Small DC motors drive the wheels and brush rollers of a cleaning robot, and each needs a first gear on its shaft. There are three to a robot, so 9,000 a year.

The shaft is 2.3 mm in diameter, with a flat 0.85 mm from its axis along the last 5 mm. The gear meshes with an acetal wheel of 48 teeth: module 0.8, pressure angle 20°, profile shift -0.3, face 4.5 mm wide. The axes are 24 mm apart and the reduction is 4:1.

The highest torque is 0.05 N m, when a brush jams; the highest speed is 10,400 rpm. The gear runs in grease in a closed case. It must stay on the shaft through frequent reversals.

A 4:1 step onto 48 teeth leaves 12 teeth, few enough for a standard 20° tooth to be undercut. A profile shift of (17 − 12)/17 = 0.29 is just enough to prevent that. The gear has +0.3, which also balances the wheel's -0.3 and keeps the axes at 24 mm.

At the jam torque the tooth force is 0.05/0.0048 = 10 N, which is light for steel. Sintered steel suits the fastest gear of the train, and leaves the acetal as the softer partner.

Teeth and flatted bore are pressed in one stroke along the axis and then sintered, so nothing is left to cut. At 9,000 a year that makes use of a press tool.

The gear is 5 mm long, the length of the flat, and covers the wheel's 4.5 mm face. The bore is 2.34 mm with its flat at 0.87 mm. That small play takes the adhesive, while the flat carries the torque.

The part in FreeCAD (millimetres):

```python
"""Motor pinion."""

import FreeCAD as App
import Part
from FreeCAD import Vector
from math import acos, cos, degrees, pi, radians, sin, tan


def step(point, length, angle):
    return point + Vector(length * cos(radians(angle)), length * sin(radians(angle)), 0)


MODULE, PRESSURE, BACKLASH, SHIFT = 0.8, 20, 0.06, 0.3
PINION = 12
MOTOR_SHAFT = 2.3


def dee(d, flat, length):
    """A round with a flat on its +x side."""
    box = Part.makeBox(d + flat, 2 * d, length, Vector(-d, -d, 0))
    return Part.makeCylinder(d / 2, length).common(box)


def teeth(count, shift):
    """Involute teeth, the first on +x."""
    angle, pitch = radians(PRESSURE), MODULE * count / 2
    base, tip, root = pitch * cos(angle), pitch + MODULE * (1 + shift), pitch - MODULE * (1.25 - shift)
    involute = lambda a: tan(a) - a
    half = lambda r: degrees((pi / 2 + 2 * shift * tan(angle) - BACKLASH / MODULE) / count + involute(angle) - involute(acos(base / max(r, base))))
    start = base if base - root > 0.2 else root
    at = lambda r, way, turn=0: step(Vector(0, 0, 0), r, turn + way * half(r))
    middle = (start + tip) / 2
    edges = []
    for k in range(count):
        turn = 360 * k / count
        if start > root:
            edges.append(Part.makeLine(at(root, -1, turn), at(start, -1, turn)))
        edges.append(Part.Arc(at(start, -1, turn), at(middle, -1, turn), at(tip, -1, turn)).toShape())
        edges.append(Part.makeLine(at(tip, -1, turn), at(tip, 1, turn)))
        edges.append(Part.Arc(at(tip, 1, turn), at(middle, 1, turn), at(start, 1, turn)).toShape())
        if start > root:
            edges.append(Part.makeLine(at(start, 1, turn), at(root, 1, turn)))
        edges.append(Part.makeLine(at(root, 1, turn), at(root, -1, 360 * (k + 1) / count)))
    return Part.Face(Part.Wire(edges))


MOTOR_PINION_L, MOTOR_FLAT = 5, 0.85
PINION_BORE = dee(MOTOR_SHAFT + 0.04, MOTOR_FLAT + 0.02, MOTOR_PINION_L)

result = teeth(PINION, SHIFT).extrude(Vector(0, 0, MOTOR_PINION_L)).cut(PINION_BORE)
Part.show(result)
```
